A service robot's head needs a rear half that closes it and carries it on the neck. The face leans back 36°. Datum: the face's centre.
- Front half, in face axes (x across, y up the face, depth behind): seam at depth 16, a rounded outline 310 wide from y −122 to 108, wall 2.5. Four 8 mm bosses with M3 threads end at depth 17, at (±126, 48) and (±126, −56).
- Neck, in level axes: a plate 140 × 66, its top 108.6 below the datum, its middle 11 ahead. Four M6 screws stand upright at ±30 across and ±13 fore and aft of that middle, round a 24 mm cable pass. A second plate, 120 × 56, clamps from inside.
- Inside: display electronics to depth 22, and slack for two leads.
- Load: 100 N pushed level on the face's centre.
- 250 a year; all screws out of sight from the front.

The head is held through this part, so it gets a true flat where the neck's plates clamp it. The flat is level, which is 36° off the face's axis. A push of 100 N turns the head on it with 100 × 0.109 = 10.9 N m, and the plates spread that over 120 × 56 mm of wall.

The rest is a rounded ABS shell, 2.5 thick and reaching to depth 92, which leaves room for the leads. It narrows all the way back, so it comes freely out of an injection mould.

Four tubes run from the rear wall to the seam. Each has a shallow 8.4 mm socket that centres a boss of the front half, and a 2.5 mm floor under the M3 screw's head. The screws go in from behind, down wells that widen by 1° for draft.

The neck's holes lie at an angle to the mould's draw, so they are drilled afterwards in a jig: 6.6 for the screws and 24 for the cables.

The part in CadQuery (millimetres):

```python
"""Skull shell."""

import math
import cadquery as cq

SIDES = (1, -1)  # the robot's left (+x), then its right
CORNERS = [(sx, sy) for sy in (-1, 1) for sx in SIDES]
CLEAR = {3: 3.4, 4: 4.5, 5: 5.5, 6: 6.6}  # ISO 273, medium
GAUGE_13 = 2.28
GAUGE_11 = 3.04


def sin(degrees):
    return math.sin(math.radians(degrees))


def cos(degrees):
    return math.cos(math.radians(degrees))


def tan(degrees):
    return math.tan(math.radians(degrees))


def grid(x, y, centre=(0, 0)):
    """Four places, x and y to each side of a centre."""
    return [(centre[0] + sx * x, centre[1] + sy * y) for sx, sy in CORNERS]


DRAFT = 1  # on formed and moulded walls
PLATE_Z = 36
PLATE_T = 4.76
PLATE_TOP = PLATE_Z + PLATE_T
COLUMN_L = 202
DECK_Z = PLATE_TOP + COLUMN_L
DECK_T = 6.35
DECK_TOP = DECK_Z + DECK_T
POST_L = 753
POST_PORT = 13
ROOF_Z = DECK_TOP + POST_L
ROOF_TOP = ROOF_Z + GAUGE_11
HEAD_AT, HEAD_LEAN, HEAD_FULL, HEAD_WALL = (0, -212, 1161), 36, 2.9, 2.5
FACE_ROWS = [(0, 143, -100, 100), (3, 148, -109, 103.5), (8, 152.5, -116.5, 106.5), (16, 155, -122, 108)]
SKULL_ROWS = [(16, 155, -122, 108), (32, 153, -120.5, 106), (51, 145, -115, 99), (70, 127, -103, 84), (84, 101, -85, 65), (92, 66, -60, 40)]
SKULL_ROOM = [(16, 152.5, -119.5, 105.5), (31.5, 150.5, -118, 103.5), (50, 143, -112.5, 97), (68, 125.5, -101.5, 82.5), (82, 99.5, -83.5, 63.5), (89.5, 65.5, -59.5, 39.5)]
PARTING = FACE_ROWS[-1][0]
HEAD_SCREWS = grid(126, 52, (0, -4))
NECK_L, NECK_X, NECK_Y, NECK_PASS = 45, 30, -223, 24
NECK_SCREWS = grid(NECK_X, POST_PORT, (0, NECK_Y))
CHIN_T = GAUGE_13
CHIN_Z = ROOF_TOP + NECK_L + CHIN_T
FACE = cq.Plane(origin=HEAD_AT, xDir=(1, 0, 0), normal=(0, -cos(HEAD_LEAN), sin(HEAD_LEAN)))


def turned(profile):
    """A round body from its half section (radius, z)."""
    return cq.Workplane("XZ").polyline(profile).close().revolve(360, (0, 0, 0), (0, 1, 0))


def pebble(half_w, bottom, top):
    """A section of the head: between an ellipse and a rectangle."""
    full = lambda v: math.copysign(abs(round(v, 9)) ** (2 / HEAD_FULL), v)
    turns = [90 * quarter + a for quarter in (-1, 0, 1, 2) for a in (0, 7, 24, 45, 66, 83)]
    points = [cq.Vector(half_w * full(cos(a)), (top + bottom) / 2 + (top - bottom) / 2 * full(sin(a)), 0) for a in turns]
    edge = cq.Edge.makeSpline(points, periodic=True, parameters=list(range(len(points) + 1)))
    return cq.Wire.assembleEdges([edge])


def lofted(rows):
    return cq.Solid.makeLoft([pebble(*size).moved(cq.Location((0, 0, -depth))) for depth, *size in rows])


def in_head(place):
    """A level workplane at a place in the robot, seen from the head's own axes."""
    return cq.Workplane(cq.Plane(cq.Location(FACE).inverse * cq.Location(place)))


BOSS_TOP = PARTING + 1
SOCKET_DEEP = 1.5
SEAT = PARTING + 3.5


def skull_form(rows, inset):
    """The rear of the head, with the flat that sits on the chin plate."""
    above = in_head((0, 0, CHIN_Z + inset)).box(1000, 1000, 500, centered=(True, True, False))
    return cq.Workplane(obj=lofted(rows)).intersect(above)


def skull_tubes():
    """Tubes from the rear wall to the face shell's bosses, each with a socket that locates its boss."""
    tube = turned([(0, -PARTING - SOCKET_DEEP + 0.5), (4.2, -PARTING - SOCKET_DEEP + 0.5), (4.2, -PARTING), (5.7, -PARTING), (5.7 + 70 * tan(DRAFT), -PARTING - 70), (0, -PARTING - 70)])
    return [tube.translate((x, y, 0)) for x, y in HEAD_SCREWS]


def skull_wells():
    """The screws' wells, from behind."""
    well = turned([(0, -BOSS_TOP), (CLEAR[3] / 2, -BOSS_TOP), (CLEAR[3] / 2, -SEAT), (3.8, -SEAT), (3.8 + 70 * tan(DRAFT), -SEAT - 70), (0, -SEAT - 70)])
    return [well.translate((x, y, 0)) for x, y in HEAD_SCREWS]


room = skull_form(SKULL_ROOM, HEAD_WALL)
for tube in skull_tubes():
    room = room.cut(tube)

shell = skull_form(SKULL_ROWS, 0).cut(room)
for well in skull_wells():
    shell = shell.cut(well)

chin_holes = (
    in_head((0, 0, CHIN_Z))
    .pushPoints(NECK_SCREWS)
    .circle(CLEAR[6] / 2)
    .pushPoints([(0, NECK_Y)])
    .circle(NECK_PASS / 2)
    .extrude(2 * HEAD_WALL, both=True)
)

result = shell.cut(chin_holes)
```
